Three of these tie together the two side walls of a quadcopter's body, holding their inner faces 29 mm apart. At each end an M3 screw 8 mm long comes through a 2 mm laminate wall with a 3.2 mm hole and is tightened to 0.5 N m, a pull of about 833 N. The middle runs through a printed plastic part that can be shaped to suit, and either screw must be removable while the other is absent. A tilting camera passes 3.1 mm from the axis of one of them. Mass matters, the craft flies outdoors, and the yearly quantity is 1,200.

Turning one screw alone means the post must not spin, so it is hexagonal and the plastic round it can hold its flats. Drawn 6061-T6 hexagon bar supplies that shape. It needs sawing, facing, chamfering, drilling and tapping, then anodising for outdoor use.

The bar is 5 mm across flats, which leaves 1 mm of wall outside the M3 thread. Its corners reach 2.9 mm from the axis, so the camera passes with 0.2 mm to spare.

The length is the full 29 mm gap. Each screw enters 6 mm, and the thread is 7.5 mm deep. The corners are chamfered to a 4.8 mm end face round a 3.2 mm thread mouth. That leaves 10 mm², so the screw presses the laminate with 833 / 10 = 83 MPa.

The part in build123d (millimetres):

```python
"""Long standoff."""

from build123d import *

M3 = 3
POD_GAP = 29  # takes a camera 28 wide, with a 0.5 washer on each side
STANDOFF_AF, STANDOFF_FACE_D = 5, 4.8
LONG_STANDOFF_L = POD_GAP
THREAD_L, TAP_DRILL_D, THREAD_MOUTH_D = 7.5, 2.5, 3.2
length = LONG_STANDOFF_L

with BuildPart() as post:
    with BuildSketch():
        RegularPolygon(STANDOFF_AF / 2, 6, major_radius=False)
    extrude(amount=length)
    with BuildSketch(Plane.XZ) as turned:
        Rectangle(STANDOFF_AF, length, align=(Align.MIN, Align.MIN))
        chamfer(turned.vertices().group_by(Axis.X)[-1], STANDOFF_AF - STANDOFF_FACE_D / 2)
    revolve(axis=Axis.Z, mode=Mode.INTERSECT)
    Hole(TAP_DRILL_D / 2)
    with Locations(Plane.XY.offset(length), Plane.YX):
        CounterSinkHole(M3 / 2, THREAD_MOUTH_D / 2, THREAD_L, 90)

result = post.part
```
